The outer edge of a turning stage floor, made in four sectors of 90°, needs a piece that closes the ends of its radial bars and keeps the floor centred. The bars are 30 mm wide and 50 mm deep, end at a radius of 3,070 mm and stand 5° apart. Six sprung rollers, 60 mm across and 15 mm wide, press outward against the piece's inner face at that same radius with about 900 N each, on a band 62 to 77 mm below the top of the floor; performers may also land on the edge with 1.6 kN, and four pieces are needed a year.

The rollers decide the depth. Their band ends 77 mm below the floor's top, so the rim has to reach deeper than the bars that it closes. I use a 30 × 80 × 2.5 hollow section in S235, with its top level with the bars. The lower 30 mm hang free as a track, and the rollers run close to the section's bottom wall, where its side is stiffest.

Strength follows without effort: between two bars 269 mm apart, a landing gives 1.6 kN × 0.269 / 4 = 108 N m, or about 11 MPa.

The piece is curved on a three-roll bender to a mean radius of 3,085 mm over 90°. It bends across its 30 mm side, the easy way, so the walls stay flat for the rollers. What run-out remains, the sprung rollers follow.

The model, in FreeCAD:

```python
"""Outer deck rim, about the floor's axis z; z = 0 is at half its depth, 40 mm below the floor's top."""

import math
import FreeCAD as App
import Part
from FreeCAD import Vector

CORNER = 1  # inside corner radius
# width, height, wall
RHS_30_80 = (30, 80, 2.5)
RHS_30_50 = (30, 50, 2)
BAR = RHS_30_50
OUTER_OUT = 3100
OUTER_RIM_FACE = OUTER_OUT - BAR[0]
radius = OUTER_RIM_FACE + BAR[0] / 2
angle = 90


def rounded_rectangle(x, w, h, r):
    """Wire in the XZ plane, centred on (x, 0, 0)."""
    x0, x1 = x - w / 2, x + w / 2
    z0, z1 = -h / 2, h / 2
    m = r * (1 - math.sqrt(0.5))  # from the sides to the middle of a corner arc

    def line(a, b):
        return Part.LineSegment(Vector(a[0], 0, a[1]), Vector(b[0], 0, b[1])).toShape()

    def arc(a, b, c):
        return Part.Arc(Vector(a[0], 0, a[1]), Vector(b[0], 0, b[1]), Vector(c[0], 0, c[1])).toShape()

    return Part.Wire([
        line((x0 + r, z0), (x1 - r, z0)),
        arc((x1 - r, z0), (x1 - m, z0 + m), (x1, z0 + r)),
        line((x1, z0 + r), (x1, z1 - r)),
        arc((x1, z1 - r), (x1 - m, z1 - m), (x1 - r, z1)),
        line((x1 - r, z1), (x0 + r, z1)),
        arc((x0 + r, z1), (x0 + m, z1 - m), (x0, z1 - r)),
        line((x0, z1 - r), (x0, z0 + r)),
        arc((x0, z0 + r), (x0 + m, z0 + m), (x0 + r, z0)),
    ])


w, h, wall = RHS_30_80
outer = rounded_rectangle(radius, w, h, CORNER + wall)
inner = rounded_rectangle(radius, w - 2 * wall, h - 2 * wall, CORNER)
profile = Part.makeFace([outer, inner], "Part::FaceMakerBullseye")

result = profile.revolve(Vector(0, 0, 0), Vector(0, 0, 1), angle)
Part.show(result)
```
